A therapist locks the thumb mount of a hand exoskeleton by turning this knob with two fingers, to 0.35 N·m. It is fixed on a steel screw: from the outer face of the screw's 8 mm collar, which is 2 mm thick, a knurled shank 6.08 mm in diameter stands out 6 mm. The round body that the screw enters comes within 4 mm below that face, and the knob moves toward it by up to 0.2 mm more as the clamp is tightened. Indoor use, wiped clean; 100 a year.

The torque decides the diameter. At 20 mm across, 0.35 N·m takes 17.5 N from each of two fingers, which is comfortable without a tool. The knob is 9.5 mm high, so the fingertips get a full hold.

It is printed in PA12 with its bore upright, so the bore comes out round. The bore is 6 mm wide and 6.5 mm deep. The knurled shank is 0.08 mm larger and bites into the nylon as it is pressed in, and the last 0.5 mm keeps it from bottoming. Printed straight to 6 mm, the bore can come out 0.2 mm or more too wide; the bite is then lost, and the knob slips on the shank instead of locking the mount. So the bore is printed at 5.6 mm and reamed to 6 mm before the shank is pressed in. Printed 0.2 mm too wide, it still leaves the reamer 0.1 mm a side to cut. The printed hole goes 1 mm deeper than the reamed bore, to 7.5 mm, for the reamer's lead; 2 mm of nylon stay above it. The model shows the knob reamed, and the print file is made without the reamer's cut, the program's last line before the result.

Fifteen flutes round the rim stand in three groups of five, with smooth bands between them. A 14 mm hub reaches 2.6 mm down round the collar, with an 8.4 mm recess, and hides it. That leaves 1.4 mm to the body below, and still 1.2 mm when the clamp is tight.

The model, in CadQuery:

```python
"""Clamp knob."""

import math
import cadquery as cq

KNOB_D = 20
KNOB_H = 9.5
KNOB_HUB_D = 14
KNOB_HUB_H = 2.6
KNOB_GROUPS, KNOB_RIBS, KNOB_RIB_PITCH, KNOB_FIRST_RIB = 3, 5, 17, 4  # groups of flutes with smooth bands between; degrees
KNOB_FROM = 13
KNOB_BORE_D, KNOB_PRINTED_D = 6, 5.6  # reamed, and as printed


def polar(r, degrees):
    return r * math.cos(math.radians(degrees)), r * math.sin(math.radians(degrees))


CLAMP_COLLAR_D = 8
CLAMP_END = KNOB_FROM + 6


def ribbed_wheel(d, height, flutes):
    wheel = cq.Workplane("XY").circle(d / 2).extrude(height).edges("%CIRCLE").chamfer(0.6)
    cutters = cq.Workplane("XY").pushPoints([polar(d / 2 + 0.1, a) for a in flutes]).circle(0.85).extrude(height)
    return wheel.cut(cutters)


knob = ribbed_wheel(KNOB_D, KNOB_H, [KNOB_FIRST_RIB + 360 * group / KNOB_GROUPS + k * KNOB_RIB_PITCH for group in range(KNOB_GROUPS) for k in range(KNOB_RIBS)])
knob = knob.union(
    cq.Workplane("XY").circle(KNOB_HUB_D / 2).circle((CLAMP_COLLAR_D + 0.4) / 2).extrude(-KNOB_HUB_H)
)
# The printed hole, with room for the reamer's lead
knob = knob.cut(cq.Workplane("XY").circle(KNOB_PRINTED_D / 2).extrude(CLAMP_END - KNOB_FROM + 1.5))
# The reamer's cut; the print file is made without this line
knob = knob.cut(cq.Workplane("XY").circle(KNOB_BORE_D / 2).extrude(CLAMP_END - KNOB_FROM + 0.5))

result = knob
```
